We need the seat that joins a lifting arm's mast to its floor frame, 120 a year. Take the mast's axis as datum, with x along the frame. The seat lies on two parallel box tubes, each 60 wide, centred at y = ±130 and clear for 460 along x. The mast's flange is 320 square and comes down on top. Eight M16 bolts hold it, at (±130, ±70) and (±70, ±130), and reach 16.5 mm below the flange; nobody can get a spanner underneath. The mast tilts with 4.6 kN m in any direction as the arm slews. The frame is a weldment in a dusty, unheated shed.

With no access below, the bolts need threads in the plate itself. Eight bolts on a 295 mm circle share the tilt: 4 × 4.6 kN m / (8 × 0.295 m) = 7.8 kN on the worst one. I take 20 mm S235, so that the 16.5 mm of bolt stays inside the plate and never meets the tube below.

The bolts at y = ±70 hang 30 mm inside the tubes' edges. If a strip 60 wide takes one, the bending is 7.8 kN × 30 mm / 4,000 mm³ = 58 MPa.

The outline is laser-cut, 320 square, so it ends flush with the tubes' outer sides. The corners are cut off by 60. A 200 mm hole fills the gap between the tubes and saves 4.9 kg. The bolt holes are left out of the cutting, then drilled and tapped once the plate is welded down, because weld heat would shift them. The four at y = ±130 are drilled and tapped on through the tubes' top walls: the bolt leaves only 3.5 mm of plate below it, and a tap's lead needs more.

CAD program (build123d, mm):

```python
"""Centre plate."""

from build123d import *

RAIL_W = 60
MIDDLE_Y = 130
PLATE = 320
PLATE_CORNER = 60
CENTRE_T = 20
CENTRE_HOLE = 2 * MIDDLE_Y - RAIL_W  # as wide as the gap between the middle rails
PLATE_BOLT = 16
BOLT_FAR = 130
BOLT_NEAR = 70
PLATE_BOLTS = [(a * x, b * y) for a in (1, -1) for x, y in ((BOLT_FAR, BOLT_NEAR), (BOLT_NEAR, BOLT_FAR)) for b in (1, -1)]
t = CENTRE_T
middle = CENTRE_HOLE
hole = PLATE_BOLT

with BuildPart() as plate:
    with BuildSketch() as outline:
        Rectangle(PLATE, PLATE)
        chamfer(outline.vertices(), PLATE_CORNER)
        Circle(middle / 2, mode=Mode.SUBTRACT)
    extrude(amount=t)
    with Locations(*PLATE_BOLTS):
        Hole(hole / 2)

result = plate.part
```
